A floor-cleaning robot has three push buttons in its top. This part is what the finger touches, and it passes the press on to switches on a circuit board.

Depths are from the robot's top face, positions from the middle button.

- Three round openings of 11.5 mm, 16 mm apart in a row, through a skin whose inner face is 5 mm deep.
- The board's face is 11.6 mm deep. Under each opening sits a switch 4.3 mm high.
- The board's screw posts, 4.8 mm thick, stand 27.5 mm to each side.
- Buttons must not stand above the top face, must return by themselves, and must not rattle or press a switch at rest.
- Dust and splashes should not fall through onto the switches.
- 50,000 a year.

One silicone moulding does the work of three buttons, their springs and a dust seal. It is cured in a heated press and draws straight out.

The keys are 11 mm across at the root, which leaves 0.25 mm all round in the openings. They end 0.4 mm below the top face. A web 1 mm thick joins them, and its stretch returns a pressed key.

Around the web runs a skirt 48 × 18 mm, about 1.5 mm thick. It is 6.6 mm high over all and fills the space between skin and board, so closing the board traps the part without glue. It clears the screw posts by about 1 mm.

Under each key a 3.6 mm stud ends 6.9 mm deep. The switch's top lies at 11.6 − 4.3 = 7.3 mm, so 0.4 mm stays free at rest. Only about 2 mm of web lies beside each key on the narrow sides, so the press force is to be tested.

The model, in CadQuery:

```python
"""Keypad."""

from math import radians, tan
import cadquery as cq

DRAFT = 0.5
FACE_T = 2
SKIN_Z = FACE_T + 3  # the top's inner face
KEYS = (-16, 0, 16)
KEY_R = 5.5
KEY_BOARD_Z = 11.6


def patch(w, h, r):
    return cq.Sketch().rect(w, h).vertices().fillet(r)


def boss(places, r, tip, root):
    return (
        cq.Workplane("XY", origin=(0, 0, root))
        .pushPoints(places)
        .circle(r + (tip - root) * tan(radians(DRAFT)))
        .extrude(tip - root, taper=DRAFT)
    )


keys = [(x, 0) for x in KEYS]

key = (
    cq.Workplane("XZ")
    .polyline([(0, 0.4), (KEY_R - 0.1, 0.4), (KEY_R, SKIN_Z), (0, SKIN_Z)])
    .close()
    .revolve(360, (0, 0, 0), (0, 1, 0))
    .faces("<Z")
    .edges()
    .fillet(0.8)
)

part = (
    cq.Workplane("XY", origin=(0, 0, SKIN_Z))
    .placeSketch(patch(48, 18, 3))
    .extrude(KEY_BOARD_Z - SKIN_Z, taper=1)
    .faces(">Z")
    .workplane(invert=True)
    .placeSketch(patch(45, 15, 1.5))
    .extrude(KEY_BOARD_Z - (SKIN_Z + 1), combine="cut", taper=1)
)
for x, y in keys:
    part = part.union(key.translate((x, y, 0)))
part = part.union(boss(keys, 1.8, KEY_BOARD_Z - 4.7, SKIN_Z + 0.5))

result = part
```
